A rover's motor box has a removable hood over a lower trough, both of 1.5 mm aluminium sheet. Along each side the hood's sloping roof turns down at a shoulder into a lip that laps outside the trough's edge. The edge is free between the box's end frames and could bow inward, which would open a gap for dust. The trough's sides lean outward toward the top, so the hood slides on lengthwise from the box's outer end, before the outer frame goes in. Design the part, fixed to the hood, that backs the edge from inside.

Roof and lip meet at an inside angle of 95.3°. The trough's inner face should have 0.3 mm of play, and its edge ends 3 mm below the shoulder. Four 3 mm rivets, 64 mm apart, pass through the roof 9 mm up from where its underside would meet the trough's inner face, which is 10.8 mm up from the hood's own inside corner. The first is 24 mm from the box's inner end. Solid frames fill the first 16 mm and the last 8 mm of the box's 240.5 mm. It only has to resist a hand or a stone pushing on the sheet. The box stands outdoors. Each rover has four such edges, so we need eight a year.

The edge needs support along its length, and the hood must still come off. A folded angle does this: with the hood's lip it makes a groove, and the trough's edge slides into it lengthwise. The angle can't pass the outer frame, so that comes out before the hood does.

I cut it from the same 1.5 mm 5052 sheet as the box and fold it once, to the 95.3° between roof and lip, so both legs lie parallel to their neighbours. The leg under the roof is 16 mm, which leaves almost 6 mm of metal beyond the rivet holes. The other leg reaches 12 mm down, 9 mm of it behind the trough's edge.

At 204 mm long it ends 2 mm short of the inner frame and 10.5 mm short of the outer one. It therefore never rides on a frame and holds the hood up. Four 3.1 mm holes take the rivets.

The model, in build123d:

```python
"""Hood angle."""

import functools
import math
from build123d import *

RIVET_PLAY = 0.1
SHEET, BEND = 1.5, 1.5
BOX_TOP, BOX_SHOULDER, BOX_BOTTOM = (45, 79.5), (92, 57), (30, -110.5)  # inside the sheet, from the drive axis
HOOD_LIP = 12
HOOD_RIVET_LINE, HOOD_RIVETS = 9, [24 + 64 * k for k in range(4)]
HOOD_ANGLE_LONG = 204
HOOD_ANGLE_LEG = 16
TROUGH_PLAY = 0.3
TOP = (Align.CENTER, Align.CENTER, Align.MAX)
piece = functools.cache


def polar(r, angle):
    return r * math.cos(math.radians(angle)), r * math.sin(math.radians(angle))


def frame(origin, y, z):
    return Location(Plane(origin, Vector(y).cross(Vector(z)), z))


def spot(at, normal):
    """Where a fastener sits: its z axis points out of the work."""
    return Location(Plane(at, z_dir=normal))


def seen_from(place, spots):
    back = place.inverse()
    return [back * s for s in spots]


def both_hands(points):
    return [*points, *[(-x, y) for x, y in reversed(points)]]


def shifted(points, by, closed=False):
    """A line of corners moved to its left."""
    corners = [Vector(p) for p in points]
    sides = list(zip(corners, corners[1:] + corners[:closed]))
    normals = [Vector(0, 0, 1).cross(b - a).normalized() for a, b in sides]
    pairs = zip(normals[-1:] + normals, normals) if closed else zip(normals[:1] + normals, normals + normals[-1:])
    return [tuple(p + (m + n) * (by / (1 + m.dot(n))))[:2] for p, (m, n) in zip(corners, pairs)]


def rounded(points, radii):
    radii = radii if isinstance(radii, list) else [radii] * len(points)
    with BuildSketch() as sketch:
        Polygon(*points, align=None)
        for point, r in zip(points, radii):
            if r:
                fillet(sketch.vertices().sort_by_distance((*point, 0))[0], r)
    return sketch.sketch


def folded(corners, t=SHEET, r=BEND):
    """Section of folded sheet. The corners run along one face, the metal lies to their left, r is the inside radius."""
    left = [(b[0] - a[0]) * (c[1] - b[1]) > (b[1] - a[1]) * (c[0] - b[0]) for a, b, c in zip(corners, corners[1:], corners[2:])]
    radii = [0, *[r + t * turn for turn in left], 0, 0, *[r + t * (not turn) for turn in reversed(left)], 0]
    return rounded([*corners, *reversed(shifted(corners, t))], radii)


def bored(spots, d, deep):
    with Locations(*spots):
        Cylinder(d / 2, deep, align=TOP, mode=Mode.SUBTRACT)


ENDS = (1, -1)
BOX_CORNERS = both_hands([BOX_BOTTOM, BOX_SHOULDER, BOX_TOP])


def on_box(a, b, share):
    """A rivet spot on the box's inner outline, between two of its corners."""
    a, b = Vector(a), Vector(b)
    return spot(a + (b - a) * share, (b - a).cross(Vector(0, 0, 1)))


def shoulder_at(outside):
    """Where the hood's slope meets the box's flank, when that is moved so far outward."""
    side = shifted([BOX_SHOULDER, BOX_BOTTOM], outside)
    return tuple(Axis((*side[0], 0), Vector(side[1]) - Vector(side[0])).intersect(Axis((*BOX_TOP, 0), Vector(BOX_SHOULDER) - Vector(BOX_TOP))))[:2]


HOOD_SLOPE, TROUGH_FLANK = Vector(BOX_TOP) - Vector(BOX_SHOULDER), (Vector(BOX_SHOULDER) - Vector(BOX_BOTTOM)).normalized()
HOOD_RIVET_SHARE = HOOD_RIVET_LINE / HOOD_SLOPE.length
HOOD_SEAMS = [Pos(0, 0, z) * seam for seam in (on_box(*BOX_CORNERS[1:3], HOOD_RIVET_SHARE), on_box(*BOX_CORNERS[3:5], 1 - HOOD_RIVET_SHARE)) for z in HOOD_RIVETS]
HOOD_CORNER = shoulder_at(-TROUGH_PLAY)
HOOD_ANGLES = [frame((end * HOOD_CORNER[0], HOOD_CORNER[1], (HOOD_RIVETS[0] + HOOD_RIVETS[-1]) / 2), (end * HOOD_SLOPE.X, HOOD_SLOPE.Y, 0),
                     (-end * HOOD_SLOPE.Y, HOOD_SLOPE.X, 0)) for end in ENDS]


@piece
def make_hood_angle():
    """With the hood's lip it makes a groove for the trough's edge.
    Drawn upside down: x runs along the fold from mid-length, 120 mm from the box's inner end, y up the roof and z down into the box."""
    with BuildPart() as part:
        with BuildSketch(Plane.YZ):
            add(folded([polar(HOOD_LIP, 180 - TROUGH_FLANK.get_angle(HOOD_SLOPE)), (0, 0), (HOOD_ANGLE_LEG, 0)]))
        extrude(amount=HOOD_ANGLE_LONG / 2, both=True)
        bored(seen_from(HOOD_ANGLES[0], HOOD_SEAMS), 3 + RIVET_PLAY, SHEET)
    return part.part


result = make_hood_angle()
```
